The link between shoulder and elbow of a welding robot, 300 a year, bolts to two reducers whose parallel axes lie 850 mm apart; lateral positions are measured to the right of the robot's mid-plane. The shoulder reducer's output is 138 mm across at 92 mm, with twelve M10 on a 104 mm circle, and its 189 mm flange sits on the turret's face at 40 mm; the elbow reducer's output is 96 mm across at 104 mm, with eight M8 on a 68 mm circle, and its 136 mm flange sits on the elbow's face at 60 mm. A dowel stands out of each output: with the arm upright, one of 8 mm lies 61 mm ahead of the shoulder axis, and one of 6 mm lies 41 mm ahead of the elbow axis. The arm also carries three 40 mm stop buffers on M16 screws, two of them 149 mm from the shoulder axis and one 112 mm from the elbow axis, and a cable guide on two M6 threads 44 mm apart; the shoulder drive peaks at 2,400 N m, and every kilogram here loads it.

Weight counts, so the arm is a hollow A356 beam. At 300 a year it is sand-cast round one long core, which the open hub ends hold and let out again, and a short one in each hub's rim.

Midway the beam is 150 by 98 mm, with 9 mm walls. Its slimmest section between the hubs is about 132 by 76 mm, and there the full 2,400 N m would give about 25 MPa in bending.

Each hub has a web that bolts to its reducer, 18 mm thick at the shoulder and 13 mm at the elbow, with a shallow bore that centres on the output. The hubs' rims reach over the reducers' flanges, in bores of 198 and 146 mm, and stop 2 mm short of turret and elbow. Outside the webs the hubs stay open, 136 and 98 mm wide, to let the screws in. Their 15 mm walls feed the cap flanges, which are 14 mm thick as cast and 11 mm once milled, while the casting freezes.

Buffers and cable guide sit on cast pads, milled flat.

The part in CadQuery (millimetres):

```python
"""Lower arm. The origin lies on the shoulder axis, in the robot's mid-plane. X looks forward, Z up to the elbow axis, and Y to the robot's left,
so that places to the right of the mid-plane have a negative Y."""

import math
import cadquery as cq

PITCH = {3: 0.5, 4: 0.7, 5: 0.8, 6: 1, 8: 1.25, 10: 1.5, 12: 1.75, 16: 2}  # ISO 261, coarse
CLEARANCE = {3: 3.4, 4: 4.5, 5: 5.5, 6: 6.6, 8: 9, 10: 11, 12: 13.5, 16: 18}  # ISO 273
CORD = 2  # O-ring cord
LEAD = 0.5  # lead-in chamfer
STOCK = 3  # machining allowance of the castings
DRAFT = 1.5


class Bolts:
    """A group of screws. It is laid on the face where two pieces meet, whose normal points to the heads."""

    def __init__(self, m, length, grip, spots, pin=(), slot=0):
        self.m = m
        self.length = length
        self.grip = grip  # from that face to the heads
        self.spots = spots
        self.pin = pin  # x, y and diameter of a dowel that clocks the joint
        self.slot = slot  # what the dowel's hole is longer than wide, on the heads' side

    @property
    def depth(self):
        return self.length - self.grip + 2 * PITCH[self.m]


class Mark:
    """One of the two notches at a joint's rim that take the same key when the axis stands at zero. It is sunk in the plane, and runs outward from r."""

    def __init__(self, plane, angle, r, width, depth):
        self.plane = plane
        self.angle = angle
        self.r = r
        self.width = width
        self.depth = depth


def polar(r, angle):
    return r * math.cos(math.radians(angle)), r * math.sin(math.radians(angle))


def circle_of(pcd, count, start=0.0):
    return [polar(pcd / 2, start + 360 * k / count) for k in range(count)]


def face(way, x=0.0, y=0.0, z=0.0):
    """The plane through x, y, z that looks that way, along Y or Z; its own x is X."""
    normal = tuple((1 if way[0] == "+" else -1) * (axis == way[1]) for axis in "XYZ")
    return cq.Plane((x, y, z), (1, 0, 0), normal)


ARM_L = 850  # axis 2 to axis 3
BUFFER_D = 40
BUFFER_BOLTS = Bolts(16, 30, 3, [(0, 0)])
WIDE_KEY = 8
MARK_L = 20


class Cycloid:
    """A two-stage cycloidal reducer. Its flange seats on z = 0, and its output looks along +z."""

    def __init__(self, carrier, out, seal, output):
        self.carrier = carrier
        self.out = out
        self.seal = seal  # bore of the O-ring in the output's face
        self.output = output


DOWEL_SLOT = 1  # at axes 1 and 2 the pilot centres the joint, and the dowel, in a slot that points at it, sets only the angle
SHOULDER_GEAR = Cycloid(138, 52, 70, Bolts(10, 40, 24, circle_of(104, 12, 15), (61, 0, 8), DOWEL_SLOT))
ELBOW_GEAR = Cycloid(96, 44, 40, Bolts(8, 30, 18, circle_of(68, 8, 22.5), (41, 0, 6)))
SUMP_H = 2  # the recess inside a carrier's O-ring that the grease inlet opens into
PLUG_M, PLUG_PITCH, PLUG_L, PLUG_SPOT = 10, 1, 8, 18  # DIN 908 M10x1
RING_R = 112
ARM_PARTING, ARM_WALL = -172, 9
ARM_POWER = 4.5  # of the arm's outline: 2 an ellipse, 3 full, 6 nearly square
ARM_ROWS = [  # z, then the outline's reach in X and in Y
    (10, -98, 98, -214, -118), (65, -110, 84, -224, -126), (135, -120, 52, -231, -134), (220, -127, 33, -235, -137), (400, -143, 7, -236, -138),
    (610, -136, 3, -232, -138), (730, -112, 20, -220, -138), (795, -88, 44, -204, -135), (845, -70, 66, -190, -130)]


class Hub:
    def __init__(self, z, r, inner, outer, shroud, opening, cap, cap_bolts, gear, seat_y, ring):
        self.z = z
        self.r = r
        self.inner = inner  # Y of the rim that shrouds the reducer
        self.outer = outer
        self.shroud = shroud
        self.opening = opening
        self.cap = cap
        self.cap_bolts = cap_bolts
        self.gear = gear
        self.seat_y = seat_y  # where the reducer's flange seats
        self.ring = ring  # the steel ring under the screws' heads: bore, outside, thickness

    @property
    def web(self):
        return face("-Y", 0, self.seat_y - self.gear.out, self.z)

    @property
    def web_t(self):
        return self.gear.output.grip - self.ring[2]

    @property
    def ring_seat(self):
        return face("-Y", 0, self.web.origin.y - self.web_t, self.z)

    @property
    def rim(self):
        return face("+Y", 0, self.inner, self.z)

    @property
    def cap_face(self):
        return face("-Y", 0, self.outer, self.z)


CAP_T, WEB_PILOT = 3, 4
HUB_WALL, CAP_FLANGE_T = 15, 11  # as the casting freezes, a hub's wall feeds the thinner flange under its cap
LOW_HUB = Hub(0, 113, -42, -222, 198, 136, 168, Bolts(5, 12, CAP_T, circle_of(154, 6)), SHOULDER_GEAR, -40, (78, 130, 6))
TOP_HUB = Hub(ARM_L, 88, -62, -196, 146, 98, 128, Bolts(5, 12, CAP_T, circle_of(114, 6)), ELBOW_GEAR, -60, (44, 92, 5))
GATE_PAD, GATE_PAD_H = face("-Z", 0, ARM_PARTING, -LOW_HUB.r - 2), 22  # the runner is cut off here
LOW_BUFFER_R, LOW_BUFFER_ANGLES, TOP_BUFFER_R, TOP_BUFFER_ANGLE = 149, (85, 116), 112, -94  # about their axes, from X toward Z
ARM_BUFFERS = [face("+Y", x, y, hub.z + z) for hub, y, (x, z) in [(LOW_HUB, -82, polar(LOW_BUFFER_R, LOW_BUFFER_ANGLES[0])),
               (TOP_HUB, -92, polar(TOP_BUFFER_R, TOP_BUFFER_ANGLE)), (LOW_HUB, -82, polar(LOW_BUFFER_R, LOW_BUFFER_ANGLES[1]))]]
ARM_MARKS = [Mark(LOW_HUB.rim, 0, RING_R + 1, WIDE_KEY, 10), Mark(TOP_HUB.rim, 45, 83, WIDE_KEY, 7)]
MARK_PAD = (26, 18)  # across and along axis 2
GUIDE_PAD = face("-Y", -35, -238, 215)
BRACKET_T = 4
GUIDE_BRACKET_BOLTS = Bolts(6, 12, BRACKET_T, [(-22, 0), (22, 0)])


def spun(points, origin):
    """A solid of revolution about the line along Y through the origin, with rounded corners; a point is (r, y) or (r, y, radius)."""
    flat = [p[:2] for p in points]
    profile = cq.Sketch().polygon(flat + flat[:1])
    for x, y, radius in (p for p in points if len(p) == 3):
        profile = profile.reset().vertices(cq.selectors.NearestToPointSelector((x, y, 0))).fillet(radius)
    return cq.Workplane("XY", origin=origin).placeSketch(profile.reset()).revolve(360, (0, 0, 0), (0, 1, 0))


def oblong(w, h, r):
    return cq.Sketch().rect(w, h).vertices().fillet(r).reset()


def drafted(sketch, plane, height):
    """A pad that stands on the plane, with draft."""
    return cq.Workplane(plane).placeSketch(sketch).extrude(height, taper=DRAFT)


def blend(casting, solid, radius):
    """Adds a solid to a casting, with a fillet round the seam."""
    old = cq.Compound.makeCompound(casting.edges().vals() + solid.edges().vals())

    def on_seam(edge):
        return old.distance(cq.Vertex.makeVertex(*edge.positionAt(0.5).toTuple())) > 0.001

    return casting.union(solid).edges().filter(on_seam).fillet(radius)


def holes(plane, spots, d, start, end):
    return cq.Workplane(plane).workplane(offset=start).pushPoints(spots).circle(d / 2).extrude(end - start)


def spot_face(plane, d, height=2 * STOCK):
    return holes(plane, [(0, 0)], d, 0, height)


def bore(plane, d, depth):
    """A seat with its lead-in, in a plane that looks along Y."""
    r = d / 2
    return spun([(0, -depth), (r, -depth), (r, -LEAD), (r + LEAD, 0), (0, 0)], plane.origin.toTuple())


def tapped(plane, bolts, depth=None):
    return holes(plane, bolts.spots, bolts.m, -(depth or bolts.depth), 0)


def cleared(plane, bolts):
    """Clearance holes, and the dowel's hole or slot."""
    x, y, d = bolts.pin
    dowel = cq.Workplane(plane).center(x, y)
    if bolts.slot:
        dowel = dowel.slot2D(bolts.slot + d + 0.02, d + 0.02, math.degrees(math.atan2(y, x)))
    else:
        dowel = dowel.circle((d + 0.02) / 2)
    return holes(plane, bolts.spots, CLEARANCE[bolts.m], 0, bolts.grip).union(dowel.extrude(d + 1))


def port(plane, depth):
    """A grease port for a screw plug."""
    return (
        spot_face(plane, PLUG_SPOT)
        .union(holes(plane, [(0, 0)], PLUG_M, -PLUG_L - 2 * PLUG_PITCH, 0))
        .union(holes(plane, [(0, 0)], PLUG_M - PLUG_PITCH, -depth, 0))
    )


def notch(mark):
    return (
        cq.Workplane(mark.plane)
        .transformed(rotate=(0, 0, mark.angle))
        .center(mark.r + MARK_L / 2, 0)
        .slot2D(MARK_L + mark.width, mark.width)
        .extrude(-mark.depth)
    )


def section(z, x0, x1, y0, y1, slope):
    """The outline across Z at z: x0 to x1 wide at the parting, y0 to y1 deep. Both halves lean in from the parting by slope, the draft."""
    x, half, edges = (x0 + x1) / 2, (x1 - x0) / 2, []
    for high in (y1 - ARM_PARTING, y0 - ARM_PARTING):
        lean = min(slope * abs(high), 0.6 * half)
        turns = [k * math.pi / 400 for k in range(401)]
        rise = [abs(math.sin(t)) ** (2 / ARM_POWER) if 0 < k < 400 else 0 for k, t in enumerate(turns)]
        fine = [cq.Vector(x + (half - lean * r) * math.copysign(abs(math.cos(t)) ** (2 / ARM_POWER), math.cos(t)), ARM_PARTING + high * r, z)
                for t, r in zip(turns, rise)]
        run = [0]
        for a, b in zip(fine, fine[1:]):
            run.append(run[-1] + (b - a).Length)
        points = [fine[0]]
        for k in range(1, 12):
            s = run[-1] * k / 12
            i = max(j for j, length in enumerate(run) if length <= s)
            points.append(fine[i] + (fine[i + 1] - fine[i]) * ((s - run[i]) / (run[i + 1] - run[i])))
        points.append(fine[-1])
        ways = [cq.Vector(-lean, way * high, 0).normalized() * (run[-1] / 12) for way in (1, -1)]
        edges.append(cq.Edge.makeSpline(points, tangents=ways, parameters=list(range(13)), scale=False))
    return cq.Wire.assembleEdges(edges)


def even(rows):
    """Rows at even steps, on curves that pass through the given ones and never overshoot them: a loft through uneven sections bulges."""
    steps = [math.hypot(b[0] - a[0], max(abs(v - u) for u, v in zip(a[1:], b[1:]))) for a, b in zip(rows, rows[1:])]
    rates = [[(v - u) / h for u, v in zip(a, b)] for a, b, h in zip(rows, rows[1:], steps)]
    slopes = [rates[0], *([2 * p * q / (p + q) if p * q > 0 else 0 for p, q in zip(a, b)] for a, b in zip(rates, rates[1:])), rates[-1]]
    out, count = [], min(max(round(sum(steps) / 15), 20), 40)
    for i in range(count):
        s, k = i * sum(steps) / (count - 1), 0
        while k < len(steps) - 1 and s > steps[k]:
            s, k = s - steps[k], k + 1
        t, h = s / steps[k], steps[k]
        out.append([(1 + 2 * t) * (1 - t) ** 2 * a + t * (1 - t) ** 2 * h * p + t * t * (3 - 2 * t) * b + t * t * (t - 1) * h * q
                    for a, b, p, q in zip(rows[k], rows[k + 1], slopes[k], slopes[k + 1])])
    return out


def body(rows, wall=0.0, inset=0.0):
    """A smooth solid along Z through rows (z, x0, x1, y0, y1). With wall: the room inside, which stops short of both ends by inset."""
    def slope(k, i):
        a, b = rows[max(k - 1, 0)], rows[min(k + 1, len(rows) - 1)]
        return (b[i] - a[i]) / (b[0] - a[0])

    inner = [(r[0], *(r[i] + wall * math.hypot(1, slope(k, i)) * (1 if i % 2 else -1) for i in range(1, 5))) for k, r in enumerate(rows)]
    inner[0] = (inner[0][0] + inset, *inner[0][1:])
    inner[-1] = (inner[-1][0] - inset, *inner[-1][1:])
    laid = even(inner)
    near = [(laid[max(k - 1, 0)], laid[min(k + 1, len(laid) - 1)]) for k in range(len(laid))]
    steep = [min(math.hypot(1, max(abs(b[1] - a[1]), abs(b[2] - a[2])) / (b[0] - a[0])), 4) for a, b in near]
    return cq.Workplane(obj=cq.Solid.makeLoft([section(*r, math.tan(math.radians(DRAFT)) * s) for r, s in zip(laid, steep)]))


def lower_arm_skin():
    skin = body(ARM_ROWS)
    for hub in (LOW_HUB, TOP_HUB):
        skin = blend(skin, spun([(0, hub.outer - STOCK), (hub.r - 1.5, hub.outer - STOCK, hub.r / 5), (hub.r + 1, ARM_PARTING),
                                 (hub.r - 1.5, hub.inner + STOCK), (0, hub.inner + STOCK)], (0, 0, hub.z)), 8)
    bosses = cq.Workplane()
    for plane in ARM_BUFFERS:
        bosses = bosses.add(spun([(0, -70), (BUFFER_D / 2 + 4, -70), (BUFFER_D / 2 + 1, STOCK, 2), (0, STOCK)], plane.origin.toTuple()))
    skin = blend(skin, bosses, 4)

    x, y, z = ARM_BUFFERS[1].origin.toTuple()
    filler = drafted(oblong(30, 24, 4), face("+Y", x, y - 50, z + BUFFER_D / 2 + 4), 44).faces(">Y").edges().fillet(2)
    skin = skin.union(filler)  # fills the gap between boss and hub
    mark_pad = face("+Y", ARM_MARKS[0].r - 3, LOW_HUB.inner - MARK_PAD[1], LOW_HUB.z)
    skin = skin.union(drafted(oblong(12, MARK_PAD[0], 3), mark_pad, MARK_PAD[1] + STOCK - 1))
    x, y, z = GUIDE_PAD.origin.toTuple()
    skin = blend(skin, drafted(oblong(72, 32, 10), face("-Y", x, y + 14, z), 14 + STOCK), 2)

    # drafted both ways from the mould's parting
    gate, gate_z = oblong(40, 12, 1.5), GATE_PAD.origin.z + 3.5
    gate_pad = drafted(gate, face("-Y", 0, ARM_PARTING, gate_z), 4).union(drafted(gate, face("+Y", 0, ARM_PARTING, gate_z), GATE_PAD_H))
    return skin.union(gate_pad)


def lower_arm_rooms():
    room = body(ARM_ROWS, ARM_WALL, 12).cut(cq.Workplane(GUIDE_PAD).placeSketch(oblong(64, 26, 8)).extrude(-17))
    for hub in (LOW_HUB, TOP_HUB):
        floor, r = hub.ring_seat.origin.y - STOCK, hub.opening / 2
        room = room.union(spun([(0, hub.outer - 30), (r - 1, hub.outer - 30), (r, hub.outer - STOCK), (r, hub.outer + CAP_FLANGE_T),
                                (hub.r - HUB_WALL, hub.outer + CAP_FLANGE_T, 6), (hub.r - HUB_WALL, floor, 10), (0, floor)], (0, 0, hub.z)))
    shrouds = []
    for hub in (LOW_HUB, TOP_HUB):
        web, pilot = hub.web.origin.y, hub.gear.carrier / 2
        shrouds.append(spun([(0, web + STOCK), (pilot - STOCK, web + STOCK), (pilot - STOCK, web + WEB_PILOT + STOCK),
                             (pilot + 8, web + WEB_PILOT + STOCK), (pilot + 12, web - 2, 3),
                             (hub.shroud / 2, web - 2, 6), (hub.shroud / 2, hub.inner + STOCK), (hub.shroud / 2 - 1, hub.inner + 25),
                             (0, hub.inner + 25)], (0, 0, hub.z)))
    return [room, *shrouds]


arm = lower_arm_skin()
for hollow in lower_arm_rooms():
    arm = arm.cut(hollow)
for hub in (LOW_HUB, TOP_HUB):
    seat = face("+Y", 0, hub.web.origin.y + WEB_PILOT, hub.z)
    arm = (
        arm.cut(spot_face(hub.rim, 2 * hub.r + 10))
        .cut(spot_face(seat, hub.gear.carrier + 24))
        .cut(bore(seat, hub.gear.carrier, WEB_PILOT))
        .cut(holes(hub.web, [(0, 0)], hub.gear.seal - CORD, 0, SUMP_H))
        .cut(spot_face(hub.ring_seat, hub.ring[1] + 2))
        .cut(cleared(hub.web, hub.gear.output))
        .cut(port(hub.ring_seat, hub.web_t))
        .cut(spot_face(hub.cap_face, hub.cap + 4, 20))
        .cut(tapped(hub.cap_face, hub.cap_bolts, 16))
    )
for plane in ARM_BUFFERS:
    arm = arm.cut(spot_face(plane, BUFFER_D + 10)).cut(tapped(plane, BUFFER_BOLTS))
for mark in ARM_MARKS:
    arm = arm.cut(notch(mark))
arm = arm.cut(spot_face(GUIDE_PAD, 90)).cut(spot_face(GATE_PAD, 60)).cut(tapped(GUIDE_PAD, GUIDE_BRACKET_BOLTS))

result = arm
```
